This part rocks on a fore-and-aft bolt and carries the trailer's hitch head on a cross pin. Origin: the bolt axis, at mid-length.

- Upright cheeks 66.7 mm apart, reaching 20.7 mm up; beam top 41.3 mm down; end walls 124 mm each side.
- Bolt bushing: 25.45 mm outside, 65.5 long, pressed in.
- Cross pin: 25.4 mm, axis 54 mm up, with 222 mm between its head and linch pin. The hitch head is 190 mm wide, rounded to 20 mm about the pin, and bears at its outer edges.
- Two rubber bumpers 63.5 mm out, 38.1 mm across and 19.05 high, with 14.4 mm barbed stems gripping an 8 mm floor. They touch the beam when level.

It leans 4 degrees each way, then stops solidly. Fore-and-aft play: under 1 mm. Loads: 23.4 kN down, 28 kN fore and aft, 14 kN sideways on one side, and 300,000 surges. Outdoors; 1,000 a year.

The surges rule out welds at the roots of the ears, and 1,000 a year pays for a pattern, so this is a sand casting in ductile iron. It is a trough with an ear at each end and a boss across the middle for the bushing.

The ears are 15 mm thick at the floor and 12.6 mm at the pin, with one degree of draft, and leave 193 mm for the hitch head. Cornering, on top of weight and braking, brings the root of the ear that takes it to an estimated 365 MPa, near the iron's yield of 379: to be tested.

The sides clear the cheeks by 1.6 mm. Raised pads, milled to 66.1 mm over both, cut the total play to 0.6 mm and are the only side faces machined. 

A foot under each end is sloped at 4 degrees, so it lands flat on the beam. Spot faces 42 mm across seat the bumpers, and two 8 mm holes drain the trough.

CAD program (FreeCAD, mm):

```python
"""Yoke: x along the cross pin, y along the bolt, z up; the origin is on the pocket's floor at mid-length, 15 mm below the bolt axis."""

import FreeCAD as App
import Part
from FreeCAD import Vector
from math import cos, radians, sin, tan

IN = 25.4
BOX_W = 2.625 * IN
ROCK_H = 1.625 * IN
YOKE_L, YOKE_W, YOKE_H, WALL = 221, 2.5 * IN, 39, 9.5
POCKET_L, BOSS_Z, BOSS_R = 191, 15, 19
FLOOR = 12
EAR_R, EAR_RISE, EAR_HOLE, PIVOT_H = 1.5 * IN, IN, 25.8, 54
HEEL_R, BLEND_R, EDGE_R = 11, 9.5, 3
DRAFT, PARTING_R = 1, 50  # draft for the sand mould
LEAN = tan(radians(DRAFT))
WEEP_X, WEEP_D = 35, 8  # a hole drains each half of the pocket
STOP_X, STOP_R = 92, 4  # a foot under each heel lands flat on the beam and ends the rocking
THRUST_W, THRUST_L, THRUST_H, THRUST_STOCK = BOX_W - 0.6, 200, 34, 2  # milled pads run from ear to ear, and take pull and braking to the cheeks beside the end walls
PAD_DRAFT, PAD_FLARE, PAD_R = 15, 35, 2  # flanks of the feet and pads
BUSH_SEAT = IN
BUMPER_X = 2.5 * IN
SPOT_D, SPOT_DEPTH = 42, 4
STEM_HOLE = 14
ROCK = 4


def sharp_edges(part):
    """The edges at which two faces meet in a corner."""

    def is_sharp(edge):
        faces = part.ancestorsOfType(edge, Part.Face)
        middle = edge.discretize(3)[1]
        normals = [face.normalAt(*face.Surface.parameter(middle)) for face in faces]
        return normals[0].getAngle(normals[-1]) > radians(10)

    return [edge for edge in part.Edges if not edge.Degenerated and is_sharp(edge)]


def outline(right):
    """A symmetrical wire in the xz plane; its right half is given upwards as corners (x, z, radius)."""
    corners = right + [(-x, z, r) for x, z, r in reversed(right)]
    points = [Vector(x, 0, z) for x, z, r in corners]
    rounds = []
    for i, (x, z, r) in enumerate(corners):
        corner = points[i]
        back = (points[i - 1] - corner).normalize()
        ahead = (points[(i + 1) % len(points)] - corner).normalize()
        half = back.getAngle(ahead) / 2
        middle = corner + (back + ahead).normalize() * (r / sin(half) - r)
        rounds.append((corner + back * (r / tan(half)), middle, corner + ahead * (r / tan(half)), r))
    edges = []
    for i, (start, middle, end, r) in enumerate(rounds):
        if r > 0:
            edges.append(Part.Arc(start, middle, end).toShape())
        edges.append(Part.LineSegment(end, rounds[(i + 1) % len(rounds)][0]).toShape())
    return Part.Wire(edges)


def extrude_both(wire, reach):
    """A wire in the xz plane, filled and extruded both ways along y."""
    return Part.Face(wire.translated(Vector(0, -reach, 0))).extrude(Vector(0, 2 * reach, 0))


def drafted(width, height):
    """An outline of the yoke that narrows both ways from the parting."""
    half, depth = width / 2, ROCK_H - BOSS_Z
    head, foot = half - LEAN * height, half - LEAN * depth
    return outline([(foot, -depth, 0), (half, 0, PARTING_R), (head, height, 0)])


def pocket(length, height):
    """The hollow of the yoke, blended all round the boss that crosses it."""
    width = YOKE_W - 2 * WALL

    def section(z):
        x, y = length / 2 + LEAN * z, width / 2 + LEAN * z
        return Part.makePolygon([
            Vector(-x, -y, z), Vector(x, -y, z), Vector(x, y, z), Vector(-x, y, z), Vector(-x, -y, z),
        ])

    boss_half, boss_top = BOSS_R + 0.5, BOSS_Z + BOSS_R
    boss = outline([(boss_half, 0, 0), (boss_half - LEAN * boss_top, boss_top, BOSS_R)])
    hollow = Part.makeLoft([section(0), section(height)], True, True).cut(extrude_both(boss, YOKE_W))
    edges = [edge for edge in sharp_edges(hollow) if edge.CenterOfMass.z < height - 1]
    return hollow.makeFillet(BLEND_R, edges)


def pocket_ends(length, height):
    """The two ends of the hollow, clear of the boss."""
    middle = length - 4 * BLEND_R
    return pocket(length, height).cut(
        Part.makeBox(middle, 2 * YOKE_W, 2 * YOKE_L, Vector(-middle / 2, -YOKE_W, -YOKE_L))
    )


def pad_outline(grow):
    """The outline of a thrust pad, grown evenly all round."""
    flank = radians(PAD_DRAFT)
    half = THRUST_L / 2 + grow * (tan(flank) + 1 / cos(flank))
    base, height = -PAD_R - grow, THRUST_H + 2 * grow
    return outline([
        (half, base, PAD_R + grow),
        (half - height * tan(flank), base + height, BLEND_R + grow),
    ])


def make_yoke_casting():
    top = BOSS_Z + PIVOT_H + EAR_RISE
    tall = top + EDGE_R
    depth = ROCK_H - BOSS_Z
    keel = BOSS_Z - ROCK_H / cos(radians(ROCK))
    slope, flank = tan(radians(ROCK)), tan(radians(PAD_DRAFT))
    stop = (STOP_X - flank * (keel + depth)) / (1 + flank * slope)
    heel = (YOKE_L / 2 + LEAN * keel) / (1 - LEAN * slope)
    side = outline([
        (STOP_X - flank * (depth - FLOOR), -FLOOR, STOP_R),
        (stop, keel + slope * stop, STOP_R),
        (heel, keel + slope * heel, HEEL_R),
        (YOKE_L / 2, 0, PARTING_R),
        (YOKE_L / 2 - LEAN * tall, tall, 0),
        (POCKET_L / 2 + LEAN * tall, tall, 0),
        (POCKET_L / 2 + LEAN * YOKE_H, YOKE_H, BLEND_R),
    ])

    left, right = Vector(-YOKE_L, -EAR_R, top - EAR_R), Vector(-YOKE_L, EAR_R, top - EAR_R)
    arch = Part.Arc(left, Vector(-YOKE_L, 0, top), right).toShape()
    legs = Part.makePolygon([
        right, Vector(-YOKE_L, EAR_R, -YOKE_L), Vector(-YOKE_L, -EAR_R, -YOKE_L), left,
    ])
    ears = Part.Face(Part.Wire([arch] + legs.Edges)).extrude(Vector(2 * YOKE_L, 0, 0))

    cross = extrude_both(drafted(YOKE_W, tall), YOKE_L).rotated(Vector(0, 0, 0), Vector(0, 0, 1), 90)
    yoke = extrude_both(side, YOKE_W).common(cross).common(ears)
    yoke = yoke.makeFillet(EDGE_R, sharp_edges(yoke))
    yoke = yoke.cut(pocket(POCKET_L - 4 * EDGE_R, tall))
    yoke = yoke.makeFillet(EDGE_R, sharp_edges(yoke))  # the round of the rim runs out before the ears

    root = pad_outline(WALL / 2 * tan(radians(PAD_FLARE))).translated(Vector(0, WALL / 2, 0))
    pad = Part.makeLoft([pad_outline(0), root], True, True)
    pad = pad.rotated(Vector(0, 0, 0), Vector(1, 0, 0), -DRAFT)
    pad = pad.translated(Vector(0, -THRUST_W / 2 - THRUST_STOCK, 0))
    yoke = yoke.fuse(pad).fuse(pad.rotated(Vector(0, 0, 0), Vector(0, 0, 1), 180))
    edges = [
        edge for edge in sharp_edges(yoke)
        if YOKE_W / 2 - EDGE_R < abs(edge.CenterOfMass.y) < THRUST_W / 2
    ]
    yoke = yoke.makeFillet(PAD_R, edges)
    return yoke.cut(pocket_ends(POCKET_L, tall)).removeSplitter()


yoke = make_yoke_casting()
yoke = yoke.common(
    Part.makeBox(2 * YOKE_L, THRUST_W, 2 * YOKE_L, Vector(-YOKE_L, -THRUST_W / 2, -YOKE_L))
)
yoke = yoke.cut(Part.makeCylinder(BUSH_SEAT / 2, 2 * YOKE_W, Vector(0, -YOKE_W, BOSS_Z), Vector(0, 1, 0)))
yoke = yoke.cut(
    Part.makeCylinder(EAR_HOLE / 2, 2 * YOKE_L, Vector(-YOKE_L, 0, BOSS_Z + PIVOT_H), Vector(1, 0, 0))
)
for side in (-1, 1):
    bumper = Vector(side * BUMPER_X, 0, -FLOOR)
    yoke = yoke.cut(Part.makeCylinder(SPOT_D / 2, SPOT_DEPTH, bumper))
    yoke = yoke.cut(Part.makeCylinder(STEM_HOLE / 2, 2 * FLOOR, bumper))
    yoke = yoke.cut(Part.makeCylinder(WEEP_D / 2, 2 * FLOOR, Vector(side * WEEP_X, 0, -FLOOR)))

result = yoke
Part.show(result)
```
